Design the carrier that holds a 2.499 mm ceramic ferrule in an SC plug and lets it float without turning. Take the housing's seat as datum: a face with a 3 mm hole, in a 4.8 mm bore. The ferrule, 10.5 mm long, stands 7.85 mm ahead of the seat. Two opposite teeth, 0.8 mm wide and reaching in to 1.9 mm radius, run back 3.6 mm from the seat. A metal stop faces the carrier at 4.0 mm, and travel must be 2 mm; the stop's bore is 3.8 mm wide for 2 mm, then 3.3 mm. A spring, 3.2 mm outside and 2.2 mm inside, pushes from 3.8 mm behind the seat with 8 N, rising to 14 N. A 0.9 mm fibre buffer enters from behind and is glued in. The yearly need is 400,000.

The ferrule must sit square and firm, so the carrier is turned from free-cutting brass and nickel plated. Its 2.48 mm socket gives a 0.019 mm press fit over about 2.4 mm. Behind it a 2.3 mm well holds epoxy, and a 1.0 mm bore with a funnelled end leads the buffer in.

The flange is 4.6 mm across, to slide in the 4.8 mm bore, and 2 mm long, which leaves exactly 2 mm to the stop. Two milled slots, 1.0 mm wide, run on the teeth. They reach in to 1.8 mm radius, so 0.56 mm of brass remains outside the socket.

A 3.5 mm root carries the spring's end at 3.8 mm and passes into the stop's 3.8 mm mouth at full travel. The tail is 2.1 mm across, guides the spring from inside with 0.1 mm play, and keeps a 0.55 mm wall round the buffer.

The part in FreeCAD (millimetres):

```python
"""SC hub. z runs from the front of the plug's housing toward the cord; the housing's seat, the brief's datum, is at z = 6.2."""

import FreeCAD as App
import Part
from FreeCAD import Vector

EDGE = 0.15  # chamfer on noses and turned ends
BUFFER_BORE_D, FUNNEL, SOCKET_LEAD_IN = 1.0, 0.3, 0.1  # for the buffer and the ferrule
SC_FERRULE_L = 10.5
SC_TIP = -1.65
SC_SEAT = 6.2
HUB_D, HUB_FLANGE_L, HUB_ROOT_D, HUB_TAIL_D = 4.6, 2, 3.5, 2.1
HUB_SOCKET_D, HUB_WELL_D, HUB_SLOT_W, HUB_SLOT_R = 2.48, 2.3, 1.0, 2.3
HUB_SOCKET_TO, HUB_WELL_TO, HUB_SHOULDER, HUB_END = SC_TIP + SC_FERRULE_L, 9.5, 10, 13.5


def solid(contour):
    """Stacks cylinders and cones along the axis through the corners (diameter, z) of a contour."""
    parts = []
    for (d1, z1), (d2, z2) in zip(contour, contour[1:]):
        if z1 == z2:
            continue
        if d1 == d2:
            parts.append(bore(d1, z1, z2))
        else:
            parts.append(Part.makeCone(d1 / 2, d2 / 2, z2 - z1, Vector(0, 0, z1)))
    return parts[0].multiFuse(parts[1:])


def bore(d, start, end):
    return Part.makeCylinder(d / 2, end - start, Vector(0, 0, start))


def fibre_way(socket_d, start, floor, end):
    """The ferrule's socket with its lead-in, and the bore in which the buffer is potted with its funnel."""
    return solid([(socket_d + 2 * SOCKET_LEAD_IN, start), (socket_d, start + SOCKET_LEAD_IN), (socket_d, floor), (BUFFER_BORE_D, floor),
                  (BUFFER_BORE_D, end - FUNNEL / 2), (BUFFER_BORE_D + FUNNEL, end)])


def keys(width, length):
    """The hub's two slots, round notches centred on the flange's rim."""
    return [Part.makeCylinder(width / 2, length, Vector(x, 0, SC_SEAT)) for x in (HUB_SLOT_R, -HUB_SLOT_R)]


HUB = [(HUB_D - 2 * EDGE, SC_SEAT), (HUB_D, SC_SEAT + EDGE), (HUB_D, SC_SEAT + HUB_FLANGE_L), (HUB_ROOT_D, SC_SEAT + HUB_FLANGE_L),
       (HUB_ROOT_D, HUB_SHOULDER), (HUB_TAIL_D, HUB_SHOULDER), (HUB_TAIL_D, HUB_END)]

hub = solid(HUB)
hub = hub.cut(fibre_way(HUB_SOCKET_D, SC_SEAT, HUB_SOCKET_TO, HUB_END))
hub = hub.cut(bore(HUB_WELL_D, SC_SEAT, HUB_WELL_TO))  # holds the epoxy
for key in keys(HUB_SLOT_W, HUB_FLANGE_L):
    hub = hub.cut(key)

result = hub.removeSplitter()
Part.show(result)
```
